This is the upper skin of a spray drone's frame; we need 4,000 a year. Measure in mm from the aircraft's centre, y rearward. In each corner a clamp holds an arm with four M6 bolts, at (196.2, 147.4), (147.4, 196.2), (237.9, 189.2), (189.2, 237.9) and mirrored. At full thrust each corner loads the skin with 3.9 kN in its plane, along the diagonal.

Beams below have M4 threads at x = ±128, y = ±28, ±88 and ±110, and at y = ±191, x = ±78 and ±108. The skin itself must offer threads for a cover (M4: ±87, -100; ±93, 110), computer dampers (M3: ±24, -176 and -76) and aerials (M5: ±206, -178). Two 9 mm cable bushes pass at (±128, -54). A mechanic must reach a board 140 × 96 centred at y = -16, and busbars as far back as y = 106. Expect pesticide and rain.

The load lies in the skin's plane, so a flat sheet carries it well. Four bolts share 3.9 kN, about 970 N each. On 1.9 mm sheet that bears with 970 / (6 × 1.9) = 85 MPa, which 5052-H32 takes; the alloy also resists the wet.

The outline runs out to the four clamps and draws in to 284 mm across the waist, where only the beams need cover. One opening, 152 × 226 mm with 16 mm corner radii, uncovers the board and both busbars and leaves a closed frame round them.

Sheet this thin holds no useful thread. The cover, dampers and aerials therefore get self-clinching nuts, in holes of 5.4, 4.2 and 6.4 mm. Screws into the beams pass through 4.5 mm holes.

Laser cutting makes the outline and every hole in one step without a die. Brushing breaks the outer edge by 0.3 mm, so that the black coating holds there. The opening's edges, if left sharp, could cut a mechanic's hands and would hold the coating poorly. They too are broken by 0.3 mm, on both faces, before the sheet is coated.

The model, in build123d:

```python
"""Top deck."""

from math import radians, sqrt, tan
from build123d import *

EDGE_BREAK = 0.3  # what brushing takes off the outline and the opening of a laser-cut sheet
CLINCH_HOLE = {3: 4.2, 4: 5.4, 5: 6.4}  # self-clinching nuts and standoffs, by thread
DECK_T = 1.9  # at full thrust a socket's bolts bear on it with 85 MPa
FRAME_X, FRAME_Y, WAIST_Y = 142, 205, 122
BEAM_LINE = 14
LINE_X, LINE_Y = FRAME_X - BEAM_LINE, FRAME_Y - BEAM_LINE  # the rows of deck screws
SOCKET_HALF = 42
SOCKET_END = 318
SOCKET_BOLT_R, SOCKET_BOLT_SIDE = (243, 302), 34.5
WHIP_AT = (206, 178)
HANDLE_FOOT = 88
COAX_Y = 54
CANOPY_SCREWS = [(s * x, y) for s in (-1, 1) for x, y in ((87, -100), (93, 110))]
BAR_X = 108
COMPUTER_Y = -126
COMPUTER_FEET = (24, 50)
ADD = Mode.ADD
CUT = Mode.SUBTRACT
Z = Vector(0, 0, 1)
BOTH = (-1, 1)


def four(x, y):
    return [(-x, -y), (x, -y), (x, y), (-x, y)]


def rect(u0, u1, v0, v1, r=0):
    return [(u0, v0, r), (u1, v0, r), (u1, v1, r), (u0, v1, r)]


def symmetric(half):
    """The corners at +u, followed by their mirror images."""
    return half + [(-p[0], *p[1:]) for p in reversed(half) if p[0]]


def diagonal(r, side=0):
    return (r - side) / sqrt(2), (r + side) / sqrt(2)


def sketch(corners, inset=0):
    """A face through corners (u, v) or (u, v, radius), drawn in by inset."""
    if sum(a[0] * b[1] - a[1] * b[0] for a, b in zip(corners, corners[1:] + corners[:1])) < 0:
        corners = corners[::-1]
    points, moved, radii = [Vector(c[:2]) for c in corners], [], []
    for k, (point, corner) in enumerate(zip(points, corners)):
        a, b = (point - points[k - 1]).normalized(), (points[(k + 1) % len(points)] - point).normalized()
        moved.append(point + Z.cross(a + b) * (inset / (1 + a.dot(b))))
        radii.append(corner[2] - (inset if a.cross(b).Z > 0 else -inset) if len(corner) > 2 and corner[2] else 0)
    with BuildSketch() as face:
        Polygon(*moved, align=None)
        for point, r in zip(moved, radii):
            if r > 0:
                fillet(face.vertices().sort_by_distance(point)[0], r)
    return face.sketch.face()


def pad(corners, start, end, draft=0, on=Plane.XY, inset=0, edge=0, mode=ADD):
    """An extrusion that narrows by its draft toward its end, where its edge may be rounded."""
    h, foot = abs(end - start), Pos(0, 0, start) * sketch(corners, inset)
    with BuildPart() as feature:
        if draft:
            loft([foot, Pos(0, 0, end) * sketch(corners, inset + h * tan(radians(draft)))], ruled=True)
        else:
            extrude(foot, h, dir=Z if end > start else -Z)
        if edge:
            fillet(feature.faces().sort_by(Axis.Z)[-1 if end > start else 0].edges(), edge)
    add(on.location * feature.part, mode=mode)


def pins(spots, d, start, end, draft=0, on=Plane.XY, mode=ADD):
    """Round bosses or holes, d across at their start, narrowing by their draft."""
    h, way = abs(end - start), Z if end > start else -Z
    planes = [Plane((u, v, start), z_dir=way) for u, v in spots]
    made = [Solid.make_cone(d / 2, d / 2 - h * tan(radians(draft)), h, p) if draft else Solid.make_cylinder(d / 2, h, p) for p in planes]
    add([on.location * m for m in made], mode=mode)


CORNER = [(WAIST_Y + SOCKET_HALF * sqrt(2), WAIST_Y, 8), (*diagonal(SOCKET_END, -SOCKET_HALF), 8),
          (*diagonal(SOCKET_END, SOCKET_HALF), 8), (FRAME_Y - SOCKET_HALF * sqrt(2), FRAME_Y, 8)]
CORNER_BOLTS = [diagonal(r, s * SOCKET_BOLT_SIDE) for r in SOCKET_BOLT_R for s in BOTH]
SOCKET_BOLTS = [p for x, y in CORNER_BOLTS for p in four(x, y)]
SIDE_ROW, CROSS_ROW = (-110, -28, 28, 110), (-BAR_X, -78, 78, BAR_X)
DECK_SCREWS = [(s * LINE_X, y) for s in BOTH for y in SIDE_ROW] + [(x, s * LINE_Y) for s in BOTH for x in CROSS_ROW]
DAMPERS = [(x, COMPUTER_Y + y) for x, y in four(*COMPUTER_FEET)]
WHIPS = [(s * WHIP_AT[0], -WHIP_AT[1]) for s in BOTH]


def deck(tongue=(), opening=()):
    rear = [(FRAME_X, WAIST_Y, 3), *CORNER]
    pad(symmetric([*tongue, *[(x, -y, r) for x, y, r in reversed(rear)], *rear]), 0, DECK_T)
    if opening:
        pad(opening, 0, DECK_T, mode=CUT)
    chamfer(edges().filter_by(Plane.XY), EDGE_BREAK)
    pins(SOCKET_BOLTS, 6.6, 0, DECK_T, mode=CUT)
    pins(DECK_SCREWS, 4.5, 0, DECK_T, mode=CUT)


with BuildPart() as p:
    deck(opening=rect(-76, 76, -66, 160, 16))  # service opening, its edges broken like the outline's
    pins(four(LINE_X, HANDLE_FOOT), 4.5, 0, DECK_T, mode=CUT)
    pins(four(LINE_X, COAX_Y)[:2], 9, 0, DECK_T, mode=CUT)
    for spots, size in ((DAMPERS, 3), (CANOPY_SCREWS, 4), (WHIPS, 5)):
        pins(spots, CLINCH_HOLE[size], 0, DECK_T, mode=CUT)

result = p.part
```
